What touches the wearer's head on an earmuff is this cover, drawn over a soft foam ring and closed by a flat carrier of rigid PVC. The carrier is an oval of 96.5 x 74.5 mm with an opening of 68 x 46 mm; its face lies 2 mm below the rim of the cup, and both its edges must be joined to the cover airtight. The cushion has to stand at least 7 mm clear of the rim and stay within an oval of 103 x 81 mm, where a fork passes. It presses on the head with 11 N, and up to 14 N, at no more than 4,500 Pa, and must seal over hair and spectacle arms. It takes sweat and skin oil for half a year. 300,000 a year are needed, plus spares.

Soft PVC film seals on skin, wipes clean and welds to the PVC carrier by high frequency. At 0.25 mm it is thin enough to follow the head.

Two flat flanges, 1.7 mm wide, lie on the carrier's edges, so that a ring electrode can come straight down on each. Between them the film rises to 8 mm above the cup's rim. Its outer wall bulges out over the flange to 100 x 78 mm, which widens the face to almost 14 mm. With about 13 mm of that in contact along 238 mm, 14 N gives about 4,500 Pa, just at the limit.

The front corners are rounded to 5 mm outside and 3 mm inside. The film is vacuum formed with its bulge, in a hollow mould from which the soft film peels out. With upright walls it would be some 5 mm too short across the section, and the soft foam could not stretch it that far. For welding, the outer electrode tucks the bulge 3.5 mm inward, clear of the flange; the foam then pushes it out again.

CAD program (OpenSCAD, mm):

```openscad
// Cushion skin.

$fn = 96;
oval_fn = 360;  // the oval's radii are large

cup_a = 50;
oval_angle = 55;
cup_b = 39;
cushion_h = 8;
cushion_r = 5;
inner_r = 3;
under_r = 4;
cushion_lean = 0.5;
film = 0.25;
weld_flange = 1.7;
carrier_z = 2;
outer_lip = 1.45;
inner_lip = 16.3;
cut_play = 0.3;
carrier_insets = [outer_lip + cut_play, inner_lip - cut_play];
cushion_foot = [carrier_insets[0] + weld_flange, carrier_insets[1] - weld_flange];

function polar(radius, angle) = radius * [cos(angle), sin(angle)];

function unit(v) = v / norm(v);

function reversed(list) = [for (i = [len(list) - 1 : -1 : 0]) list[i]];

// End and side radius of a four-arc oval with half axes a and b.
function oval_radii(a, b) =
    let (
        cs = polar(1, oval_angle),
        apart = (a - b) / (cs[0] + cs[1] - 1)
    )
    [a - apart * cs[0], b + apart * cs[1]];

// Stations along the oval, counterclockwise: [centre, radius, angle].
function oval(a, b) =
    let (
        radii = oval_radii(a, b),
        end_r = radii[0],
        side_r = radii[1],
        arcs = [
            [[a - end_r, 0], end_r, -oval_angle, oval_angle],
            [[0, b - side_r], side_r, oval_angle, 180 - oval_angle],
            [[end_r - a, 0], end_r, 180 - oval_angle, 180 + oval_angle],
            [[0, side_r - b], side_r, 180 + oval_angle, 360 - oval_angle]
        ]
    )
    [
        for (arc = arcs)
            let (
                span = arc[3] - arc[2],
                steps = ceil(oval_fn * span / 360)
            )
            for (i = [0 : steps - 1])
                [arc[0], arc[1], arc[2] + span * i / steps]
    ];

// Arc that rounds the corner between its neighbours, counterclockwise.
function fillet(before, corner, after, radius) =
    let (
        u = unit(before - corner),
        v = unit(after - corner),
        half = acos(u * v) / 2,
        centre = corner + unit(u + v) * radius / sin(half),
        first = corner + u * radius / tan(half) - centre,
        start = atan2(first[1], first[0]),
        turn = 180 - 2 * half,
        steps = ceil($fn * turn / 360)
    )
    [for (i = [0 : steps]) centre + polar(radius, start + turn * i / steps)];

// The cushion up to top, smaller all round by inset; it stands between the flanges of its skin and bulges over the outer one.
// x inward, y away from the head; an open line from the outer foot to the inner one.
function cushion_section(inset, top) =
    let (
        outer = cushion_foot[0] + inset,
        inner = cushion_foot[1] - inset,
        front = inset - cushion_h,
        shoulder = [outer, carrier_z - 0.5 - 0.6 * inset],
        under = [inset, -0.2 - 0.6 * inset],
        outer_front = [inset, front],
        inner_front = [inner - cushion_lean, front],
        foot = [inner - cushion_lean * (carrier_z - top) / (carrier_z - front), top]
    )
    [
        [outer, top],
        shoulder,
        each fillet(shoulder, under, outer_front, under_r - inset),
        each fillet(under, outer_front, inner_front, cushion_r - inset),
        each fillet(outer_front, inner_front, foot, inner_r - inset),
        foot
    ];

// Sweeps a section along the oval, as a closed ring.
module oval_ring(section, path) {
    n = len(section);
    m = len(path);
    polyhedron(
        points = [
            for (station = path, p = section)
                let (xy = station[0] + polar(station[1] - p[0], station[2]))
                [xy[0], xy[1], p[1]]
        ],
        faces = [
            for (i = [0 : m - 1], j = [0 : n - 1])
                let (
                    next_i = (i + 1) % m,
                    next_j = (j + 1) % n
                )
                [i * n + j, next_i * n + j, next_i * n + next_j, i * n + next_j]
        ],
        convexity = 6
    );
}

outer = carrier_insets[0];
inner = carrier_insets[1];
section = [
    // flat flanges, welded to the carrier
    [outer, carrier_z],
    [outer, carrier_z - film],
    each cushion_section(0, carrier_z - film),
    [inner, carrier_z - film],
    [inner, carrier_z],
    each reversed(cushion_section(film, carrier_z))
];

oval_ring(section, oval(cup_a, cup_b));
```
